- A round quill, 80 in diameter, passes from a dry drive room through a slot in a steel wall into a wet trough. This part keeps coolant and ferrite sludge from passing through the slot.
- Datum: the quill's axis in its working place. From there the quill moves 5 up and 20 down, by hand, when the machine is set.
- The slot is 84 wide with round ends, and reaches from 47 above the datum to 62 below.
- The wall is flat on its wet side. From 76.9 above the datum upward, a second sheet, 2 thick, lies on it. Over the quill this sheet has an opening 84 wide, which starts at its lower edge.
- In front of the wall 48 is free.
- The quill does not turn. There is splash but no water pressure.
- One for each machine, 40 a year.

The shield has to travel with the quill and cover the slot at every setting. A flat ring of NBR, which withstands coolant, does this without a frame or screws. It is cut from 5 mm sheet, so it needs no mould.

The bore is 78. Stretched over the 80 mm quill, it grips and seals there, and it is pushed on until it presses lightly on the wall.

The outside diameter has a limit on each side. With the quill at either end of its travel, the far end of the slot lies 25 + 42 = 67 from the quill's axis. A radius of 70 therefore still laps the wall by 3. With the quill raised by 5, the second sheet begins 71.9 above the quill's axis. Its nearest points are the lower corners of its opening, √(42² + 71.9²) = 83 from the axis. Stretching the bore adds about 0.7 to the radius, so the shield stays clear by over 12 and slides on one flat face.

The part in FreeCAD (millimetres):

```python
"""Quill shield."""

import FreeCAD as App
import Part
from FreeCAD import Vector

SHIELD_T = 5
QUILL_D = 80

d = 140
bore = QUILL_D

shield = Part.makeCylinder(d / 2, SHIELD_T)
result = shield.cut(Part.makeCylinder((bore - 2) / 2, SHIELD_T + 2, Vector(0, 0, -1)))

Part.show(result)
```
